- Purpose: when a small racing quadcopter lies upside down, this piece holds its tail off the ground and the rear propellers clear.
- Datum: the ground under the middle of the motors with the craft upright; z up, tail toward +y.
- It sits on a roof whose ridge falls from z 34.3 at y 22 to z 33.8 at y 39.5, with sides sloping down 14°. The roof is 0.9 mm thick.
- The roof has a round 2.8 mm hole at y 26, and a slot 2.8 mm wide and 3.4 mm long at y 33.
- A neighbour 6.6 mm wide rises through the roof's end from y 38.2.
- The front rests on a peak at y -22.6, z 39.9. The propellers reach up to z 33.5 and in to x ±13.1.
- The whole craft may be 50 mm high.
- Load: 0.4 N at rest, with knocks in crashes.
- Dry outdoor use; 300 a year.

Two supports set apart steady the tail better than one, so the fin is a pair of blades that spread outward and back to tips at z 45. That leaves 5 mm under the height limit, and puts the ground about 10 mm beyond the rear blades. The tips are 22 mm apart over their outer faces, inside the propellers' reach. The stance is still narrow, and a craft that leans will touch a blade.

Each tip carries only 0.2 N at rest, so the blades can be thin: 0.8 to 1.1 mm across the tip, growing thicker toward the root. PA12 from the powder bed suits the slanted, tapering shape. It is built upright, so both blades get the same finish.

The base follows the roof and is bonded to it. Two 2.4 mm pegs locate it: the front one in the round hole, the rear one in the slot, which takes up errors in their spacing. A notch 7 mm wide clears the neighbour by 0.2 mm on each side.

The part in CadQuery (millimetres):

```python
"""Tail fin."""

import cadquery as cq

SEAM = 20  # top of the plate, where the two shells meet
PLAY = 0.2  # between printed pieces
LEAD_IN = 0.4  # where printed pieces go together
TOP_HALF = 11
ROOF_Z = 32
ROOF_EDGE = 0.7
TAIL_EDGE = 1
TAIL_Y = 39.5
ROOF_BREAK_Y, ROOF_APEX, ROOF_TAIL_Z = 4, (0, 22, 34.3), 31
FIN_ROOT_Z, FIN_TIP_Z = 33.4, 45
FIN_ROOT = [(-0.9, 18.2), (0, 18.2), (3.9, 30), (5.6, 39.3), (0.9, 39.3), (-1, 30)]
FIN_TIP = [(9.4, 41), (10.2, 41), (10.6, 43), (11, 46.5), (10.2, 46.5), (9.5, 43)]  # blunt, for the thinnest wall that prints
FIN_BASE = [(0, 20, 34.6), (4.6, 30.2, 34.4), (9.8, TAIL_Y, 31.9), (4.4, TAIL_Y, 34.6)]
PEG_D, PEG_Y, PEG_Z = 2.4, (26, 33), 31.6
BOSS_L = 12
RAMP_HALF, RAMP = 3.3, [(38.2, 32), (38.2, 36.2), (39.5, 39.1), (40.6, 39.1), (43, 35), (43, 32)]


def both_sides(half):
    """An outline that is symmetric about its second axis, from its right half."""
    return half + [(-a, b) for a, b in reversed(half) if a]


def faceted(box, facets):
    """A block (half width, y0, y1, z0, z1) with facets cut off both sides; each facet is three points."""
    half, y0, y1, z0, z1 = box
    solid = cq.Workplane("XY", origin=(0, y0, z0)).box(2 * half, y1 - y0, z1 - z0, centered=(True, False, False))
    inside = cq.Vector(0, (y0 + y1) / 2, z0)
    for points in facets:
        for side in (1, -1):
            a, b, c = (cq.Vector(side * x, y, z) for x, y, z in points)
            normal = (b - a).cross(c - a).normalized()
            if normal.dot(a - inside) < 0:
                normal = normal * -1
            solid = solid.cut(cq.Workplane(cq.Plane(a, b - a, normal)).rect(200, 200).extrude(100))
            if abs(normal.x) < 1e-9:
                break
    return solid


def canopy():
    """The top shell's body under the fin."""
    shoulder, tail = (TOP_HALF, ROOF_BREAK_Y, ROOF_Z), (TOP_HALF, TAIL_Y, ROOF_TAIL_Z)
    hump = [
        [(0, ROOF_BREAK_Y, ROOF_Z), shoulder, ROOF_APEX],
        [shoulder, ROOF_APEX, tail],
        [(TOP_HALF, ROOF_BREAK_Y, ROOF_Z - ROOF_EDGE), (TOP_HALF - ROOF_EDGE, ROOF_BREAK_Y, ROOF_Z), (TOP_HALF, TAIL_Y, ROOF_TAIL_Z - TAIL_EDGE)],
    ]
    return faceted((TOP_HALF, ROOF_BREAK_Y, TAIL_Y, SEAM, FIN_TIP_Z), hump)


nose, knee, corner, back = FIN_BASE
blade = cq.Solid.makeLoft(
    [
        cq.Wire.makePolygon([cq.Vector(x, y, z) for x, y in points], close=True)
        for z, points in ((FIN_ROOT_Z, FIN_ROOT), (FIN_TIP_Z, FIN_TIP))
    ],
    True,
)
saddle = faceted((corner[0], nose[1], TAIL_Y - PLAY, PEG_Z - 1, back[2]), [[knee, corner, back]])
pegs = (
    cq.Workplane("XY", origin=(0, 0, PEG_Z))
    .pushPoints([(0, y) for y in PEG_Y])
    .circle(PEG_D / 2)
    .extrude(back[2] - PEG_Z)
    .faces("<Z")
    .edges()
    .chamfer(LEAD_IN)
)
# notch for the rear mount
notch = cq.Workplane("XY", origin=(0, RAMP[0][0] - PLAY, PEG_Z)).box(
    2 * (RAMP_HALF + PLAY), BOSS_L, FIN_TIP_Z, centered=(True, False, False)
)
fin = (
    cq.Workplane("XY", origin=(0, 0, PEG_Z - 1))
    .polyline(both_sides([(0, nose[1]), (knee[0] - 1, knee[1]), corner[:2]]))
    .close()
    .extrude(5)
    .intersect(saddle)
    .union(cq.Workplane(obj=blade))
    .mirror("YZ", union=True)
    .cut(canopy())
    .union(pegs)
    .cut(notch)
)

result = fin
```
